The owner lifts a floor robot's dust and water bin, about 0.6 kg full, by a folding handle. Allow 30 N for a jerk. Positions are from the robot's centre, heights from the floor.

- Pivots: flat faces on the bin 104 mm to either side, 26 mm behind the centre and 75.55 mm high. Each takes a shoulder screw with a shoulder 3 mm thick and 3.8 mm long.
- Folded forward, it lies between a deck at 73.0 mm and a closed lid at 78.6 mm.
- The bin's front is 22.9 mm ahead of the centre. Lid ribs hang down at 43.4 mm ahead and 114.4 mm to either side.
- It swings up and over to the rear, where a tab on the bin, 77.8 mm high, reaches 81.4 mm behind the centre and must stop it.
- Wet hands; 400,000 a year.

Only 5.6 mm of height is free, so the handle is a flat U round the front of the bin. ABS is strong enough and pleasant to hold.

The grip is 14 mm deep and 4.2 mm thick. It starts 4 mm ahead of the bin, so a fingernail can catch its edge, and ends 2.5 mm short of the lid's rib. A 30 N jerk in the middle of a 212 mm span bends it with 30 x 212 / 4 = 1,590 N·mm. Over 4.2 x 14² / 6 = 137 mm³ that is 12 MPa.

The arms are 3 mm wide, which leaves 0.8 mm of play on each shoulder. They are 5 mm high at the eyes, more than the grip, because a 3.2 mm hole takes most of the section. The 5.4 mm² left carry 15 N at 3 MPa.

Swung over, the grip begins 78.9 mm behind the centre and so lands on the tab.

It is moulded with the parting through the eyes, and two side pins core them.

The model, in CadQuery:

```python
"""Bin handle."""

import math
import cadquery as cq

DRAFT = 0.5
BIN_FRONT = -22.9
HANDLE_Y = 26.0
HANDLE_Z = 75.55
HANDLE_X = 104.0
HANDLE_EYE = 3.2
HANDLE_PLAY = 0.4
HANDLE_ARM = 3.0
HANDLE_BAR = 14.0


def rounded(x0, x1, y0, y1, r):
    return (
        cq.Sketch()
        .push([((x0 + x1) / 2, (y0 + y1) / 2)])
        .rect(x1 - x0, y1 - y0)
        .reset()
        .vertices()
        .fillet(r)
    )


inner, front, half = HANDLE_X + HANDLE_PLAY, BIN_FRONT - 4, 2.5
more = half * math.tan(math.radians(DRAFT))
middle = (0, 0, HANDLE_Z)

# Outer shape, widest at mid height
outer = (
    cq.Workplane("XY", origin=middle)
    .placeSketch(rounded(-inner - HANDLE_ARM, inner + HANDLE_ARM, front - HANDLE_BAR, 100, 10))
    .extrude(half, taper=DRAFT)
    .mirror("XY", middle, union=True)
)

# Room between the arms, narrowest at mid height
room = (
    cq.Workplane("XY", origin=(0, 0, HANDLE_Z - half))
    .placeSketch(rounded(-inner - more, inner + more, front - more, 120 + more, 7 + more))
    .extrude(half, taper=DRAFT)
    .mirror("XY", middle, union=True)
)

# Side view (y, z from mid height): thinner bar, rounded arm ends
lower = [(-100, -2.1), (front + 7, -2.1), (front + 12, -half), (HANDLE_Y + half, -half)]
upper = [(y, -z) for y, z in reversed(lower)]
side = cq.Sketch().polygon([*lower, *upper, lower[0]]).vertices(">X").fillet(half - 0.05)
profile = cq.Workplane("YZ", origin=middle).placeSketch(side).extrude(200, both=True)

eyes = (
    cq.Workplane("YZ", origin=(0, HANDLE_Y, HANDLE_Z))
    .circle(HANDLE_EYE / 2)
    .extrude(HANDLE_X + 40, both=True)
)

result = outer.cut(room).intersect(profile).cut(eyes)
```
